Under the circuit board of a mains supply, bare soldered leads at up to 340 V hang over an earthed metal floor. Design the insulation that lies on that floor. From the case's outer bottom corner (x across, y along, z up, mm), the floor's face is at z 1.5 and is flat from x 3.04 to 97.35 and up to y 255. The fan ends at y 23.5. The board covers x 4 to 97 and y 27 to 253, and its leads end at z 6. Ten posts, 6 mm across, are already riveted in when this part goes on from above, at x/y 72.5/228, 81/141, 9/75, 92/31.5, 9/229, 92/231, 45/156, 53/107.5, 20/250 and 72.5/250. Air inside may reach 60 °C. We need 50,000 a year.

The leads already have 4.5 mm of air to the floor, so this part is a second barrier, against a bent lead or a loose clipping. PET film 0.5 mm thick insulates well beyond 340 V, stands 60 °C, and is stiff enough to handle as a flat sheet. It leaves 4 mm of air below the leads.

The outline is x 3.3 to 97 and y 25 to 255. That covers the whole board and stays on the flat floor, so the edges don't ride up the bends.

Ten 6.4 mm holes drop over the posts with 0.2 mm of play all round and locate the sheet. Thin double-sided tape holds it down on the floor, as the posts alone would let it rise to the leads. The narrowest webs, between hole and edge, are 1.8 mm, so it needs some care in handling. The outer corners have a 2 mm radius. A steel-rule die cuts outline and holes in one stroke.

The model, in FreeCAD:

```python
"""Insulating sheet. x and y are the case's; z = 0 is the floor's upper face, on which the sheet lies."""

import FreeCAD as App
import Part
from FreeCAD import Vector

LENGTH = 255
POST_D = 6
EARTH_POSTS = [(72.5, 228), (81, 141)]
POSTS = [*EARTH_POSTS, (9, 75), (92, 31.5), (9, 229), (92, 231), (45, 156), (53, 107.5)]      # the last two carry the main transformer
BLIND_POSTS = [(20, 250), (72.5, 250)]
SHEET_T, SHEET_X, SHEET_Y, SHEET_HOLE = 0.5, (3.3, 97), (25, LENGTH), POST_D + 0.4

sheet = Part.makeBox(SHEET_X[1] - SHEET_X[0], SHEET_Y[1] - SHEET_Y[0], SHEET_T, Vector(SHEET_X[0], SHEET_Y[0], 0))
sheet = sheet.makeFillet(2, [e for e in sheet.Edges if e.BoundBox.ZLength > SHEET_T / 2])
holes = [Part.makeCylinder(SHEET_HOLE / 2, SHEET_T + 2, Vector(x, y, -1)) for x, y in [*POSTS, *BLIND_POSTS]]

result = sheet.cut(holes)
Part.show(result)
```
